A crane runway beam stands on steel wall brackets, and this part stops it tipping sideways there. Measure x from the face of the beam's 10 mm web toward the wall, and z up from the bracket's top plate. The beam's bottom flange fills z = 0 to 15 and ends at x = 195; the underside of its top flange is at z = 705 and ends at x = 225. The wall is at x = 745, and the bracket's top reaches it. Fillet welds run along both corners between web and flanges. Two of these parts stand at each bracket, each over one of its upright side plates. A crane wheel pushes sideways with up to 26 kN at z = 860, shared by the two. The air is damp and corrosive. 400 are needed a year.

Without a brace, the 10 mm web would have to bend under 26 kN at 0.86 m, which it can't. A flat plate in line with the bracket's side plate carries that moment straight down. I cut it by laser from 12 mm S355 and weld it in.

The foot runs from x = 210 to 550, stepping over the bottom flange with 15 mm to spare. On its 340 mm, 13 kN × 0.86 m = 11.2 kNm gives 48 MPa. From there the outer edge slopes up to x = 213 under the top flange, 12 mm inside its edge, so the weld has somewhere to end. The foot's tip is left 40 mm high, not drawn to a point, which would burn away in welding. Both corners at the web are cut off by 25 mm to clear the beam's own welds.

The model, in OpenSCAD:

```openscad
// Runway brace. It stands over a corbel's side plate, and holds the web and the top flange; its weld stops short of the flange's edge.
//
// Here x runs from the web's face toward the wall, and y runs up from the middle of the web, 360 mm above the bracket's top plate.

$fn = 96;

runway_top_w = 460;
runway_bottom_w = 400;
runway_flange_t = 15;
runway_web_d = 690;
runway_web_t = 10;
stiffener_t = 10;
snipe = 25;
brace_foot = 550;  // knee braces on the wall side take the side forces into the corbels
brace_t = 12;

low = -runway_web_d / 2;
top = runway_web_d / 2;
toe = runway_bottom_w / 2 + stiffener_t;

module shape() {
    polygon([
        [0, low + snipe],
        [snipe, low],
        [toe, low],
        [toe, low - runway_flange_t],
        [brace_foot, low - runway_flange_t],
        [brace_foot, low + snipe],
        [(runway_top_w - runway_web_t) / 2 - brace_t, top],
        [snipe, top],
        [0, top - snipe]
    ]);
}

linear_extrude(height = brace_t)
    shape();
```
